Design the axial impeller for a cooler's fan: about 1,500 m³/h against some 60 Pa at 1,900 rpm.

It fits over an external-rotor motor. The rotor is 92 mm in diameter and 50 long, with four M5 threads on a 58 circle in its end face, whose edge is rounded to 3. Seen from the inlet, it turns anticlockwise. Take that end face as datum. The motor's support arms begin 52 from it, toward the outlet; on the inlet side there is 40 free. The impeller runs in a round throat 360 across, and must be withdrawn toward the outlet through a 354 opening.

A steel washer plate, 76 across, clamps it under the screw heads and needs a flat seat. Impeller and rotor are balanced together after assembly, so the hub need not centre closely. Air is at about 24 °C and may be humid. The fan runs continuously for years. Four per cooler, 2,400 a year.

With 2,400 a year of one twisted shape, a mould pays. PA6-GF30 is stiff and light enough. The tool is a plain two-plate one, so the five blades must not overlap when seen along the axis, and the hub walls have 0.6° of draft.

At 350 across, the impeller leaves 2 all round in the 354 opening and 5 in the throat. The blades, 3 thick along the axis, flatten from roughly 30° at the hub to 10° at the faster tip.

The hub is a cup 44 high with a floor of 3. Its skirt, 4 thick but drafted down to 3.1 at the mouth under the blades, is a closed ring with 0.3 round the rotor. It carries the blades: each weighs about 50 g with its centre near 118 radius and pulls 0.050 × 199² × 0.118 = 230 N. I estimate 15 MPa in the ring, to be tested. Blade roots and the inside corner are rounded to 1.6, the outside corner to 4.6. Four 5.5 holes in the floor take the screws.

CAD program (CadQuery, mm):

```python
"""Impeller. Its z points to the inlet, from the skirt's open end; the rotor's end face lies at z = 41. The hub's skirt is a closed ring that carries the blades."""

from math import radians, tan
import cadquery as cq

IMPELLER_D, BLADES, BLADE_T, CAMBER, HUB_H, HUB_WALL = 350, 5, 3, 0.3, 44, 3
ROOT_R = 1.6  # half the mean wall, at the blades' roots and inside the hub
BLADE = [(38, 0, 42, 30), (110, 8, 104, 34), (190, 34, 150, 26)]  # radius, sweep, chord, rise
ROTOR_PCD = 58
ROTOR_D = 92
HUB_R, SKIRT_T, HUB_DRAFT = ROTOR_D / 2 + 0.3, 4, HUB_H * tan(radians(0.6))  # once screwed to its rotor, the impeller is balanced with it by clips


def turned(*profile):
    """A piece turned about z from its (radius, z) profile."""
    piece = cq.Workplane("XZ").polyline(profile).close().revolve(360, (0, 0, 0), (0, 1, 0))
    return piece.rotate((0, 0, 0), (0, 0, 1), 180)  # the seam lies between two blades


def blade(lift, overhang=0, foot=None):
    """A cambered blade whose face is lifted by lift; with a foot, the wedge from that face down to z = foot."""
    sections = []
    for radius, lead, chord, rise in BLADE:
        end, middle = 0.5 + overhang, HUB_H / 2 - 3 + lift
        low, high = [(lead + u * chord, middle + rise * (u + CAMBER * (0.25 - u * u))) for u in (-end, end)]
        back = [(y, z - 2 * lift) for y, z in (low, high)] if foot is None else [(low[0] - 1, foot), (high[0] + 3, foot)]
        section = (
            cq.Workplane("YZ", origin=(radius, 0, 0))
            .bezier([low, (lead, middle + rise * CAMBER * (0.25 + end * end)), high])
            .lineTo(*back[1])
            .lineTo(*back[0])
            .close()
        )
        sections.append(section.val())
    return cq.Workplane(obj=cq.Solid.makeLoft(sections))


def under_blade():
    """What the mould's core fills under a blade. It stops at the skirt, whose draft is reversed here."""
    piece = blade(0, 0.03, -5).cut(
        turned((0, -HUB_H), (HUB_R + SKIRT_T - 2 * HUB_DRAFT, -HUB_H), (HUB_R + SKIRT_T, HUB_H), (0, HUB_H))
    )
    return piece.faces("%CONE").edges().sort(lambda edge: edge.Length())[-1].fillet(ROOT_R)


def hub_bore():
    """The room for the rotor, and the screw holes."""
    room = turned((0, 0), (HUB_R + HUB_DRAFT, 0), (HUB_R, HUB_H - HUB_WALL), (0, HUB_H - HUB_WALL))
    screws = cq.Workplane("XY").polarArray(ROTOR_PCD / 2, 45, 360, 4).circle(5.5 / 2).extrude(HUB_H)
    return room.edges(">Z").fillet(ROOT_R).union(screws)


def impeller_body():
    vane = blade(BLADE_T).intersect(
        turned((0, 0), (IMPELLER_D / 2, 0), (IMPELLER_D / 2 - HUB_DRAFT, HUB_H), (0, HUB_H))
    )
    piece = turned((0, 0), (HUB_R + SKIRT_T + HUB_DRAFT, 0), (HUB_R + SKIRT_T, HUB_H), (0, HUB_H))
    piece = piece.edges(">Z").fillet(ROOT_R + HUB_WALL)
    for k in range(BLADES):
        piece = piece.union(vane.rotate((0, 0, 0), (0, 0, 1), 360 * k / BLADES))
    skirt = piece.faces("%CONE").sort(lambda face: face.Area())[-1]
    roots = skirt.edges("%BSPLINE").filter(lambda edge: edge.Length() > HUB_H)
    return roots.sort(lambda edge: edge.Center().z)[-BLADES:].fillet(ROOT_R)


wedge = under_blade()
piece = impeller_body().cut(hub_bore())
for k in range(BLADES):
    piece = piece.cut(wedge.rotate((0, 0, 0), (0, 0, 1), 360 * k / BLADES))

result = piece
```
